- Closes the rear of a drone's round battery bay; crews open it outdoors, in gloves and without tools, at every battery change.
- Datum: the bay's upright axis and its floor.
- Opening: a stepped seat from radius 90 to the bay's outside at radius 92, spanning 96° and 163 mm high from the floor.
- Threads for two M3 thumb screws, 42.5° either side of the middle and 82 mm up. Below their heads the screws have a 6 mm collar.
- Battery leads behind it reach out to radius 87.
- Loads: handling only. Light rain.
- 60 a year.

The door is a curved plate with a handle, needed 60 times a year. Printing in PA12 makes both in one piece with no mould; paint seals the surface.

It is 2 mm thick, from radius 90 to 92, so it fills the seat and lies flush, 3 mm clear of the leads. I make it 162.4 mm high and 95.4° wide. That leaves 0.3 mm above and below and about 0.5 mm at each side for paint and print error.

Two 3.4 mm holes pass the thumb screws, and the 6 mm collars bear on the face round them.

A flush door gives gloved fingers nothing to hold, so a tab 30 mm wide stands out near the foot. It reaches 10.5 mm from the face and ends in a 5 mm round lip that keeps fingers from slipping off. The door curves away by 1.2 mm at the tab's ends, so its flat root starts 1.5 mm inside the face and joins the door over the full width. From 1 mm inside, the last 1.5 mm at each end would stand up to 0.2 mm off the door.

The model, in CadQuery:

```python
"""Battery door. The z axis is the bay's, and the rear is -x; z = 0 is the door's lower edge, 0.3 above the bay's floor."""

import math
import cadquery as cq

M3_CLEAR = 3.4
SHELL_D = 184
RECESS = 2
DOOR_SPAN = 96
DOOR_H = 163
DOOR_SCREW_ANGLE = 42.5
DOOR_SCREW_Z = 82
DOOR_TAB, DOOR_TAB_Z = (30, 9.5, 3), 24  # finger pull


def sector(inner, outer, span, middle=0):
    def polar(radius, angle):
        a = math.radians(angle)
        return radius * math.cos(a), radius * math.sin(a)

    start, end = middle - span / 2, middle + span / 2
    return (
        cq.Workplane("XY")
        .moveTo(*polar(outer, start))
        .threePointArc(polar(outer, middle), polar(outer, end))
        .lineTo(*polar(inner, end))
        .threePointArc(polar(inner, middle), polar(inner, start))
        .close()
    )


def make_battery_door():
    outer = SHELL_D / 2
    door = sector(outer - RECESS, outer, DOOR_SPAN - 0.6, 180).extrude(DOOR_H - 0.6)

    # finger pull, with a lip at its edge; its flat root lies deep enough to join the curved door at both ends
    root = 1.5 - outer
    pull = (
        cq.Workplane("XZ")
        .moveTo(root - DOOR_TAB[1] / 2, DOOR_TAB_Z)
        .rect(DOOR_TAB[1], DOOR_TAB[2])
        .extrude(DOOR_TAB[0] / 2, both=True)
    )
    lip = (
        cq.Workplane("XZ")
        .moveTo(root - DOOR_TAB[1], DOOR_TAB_Z)
        .circle(DOOR_TAB[2] / 2 + 1)
        .extrude(DOOR_TAB[0] / 2, both=True)
    )
    door = door.union(pull.union(lip))

    screw = (
        cq.Workplane("YZ", origin=(outer, 0, DOOR_SCREW_Z - 0.3))
        .circle(M3_CLEAR / 2)
        .extrude(5, both=True)
    )
    for side in (-1, 1):
        door = door.cut(screw.rotate((0, 0, 0), (0, 0, 1), 180 + side * DOOR_SCREW_ANGLE))
    return door


result = make_battery_door()
```
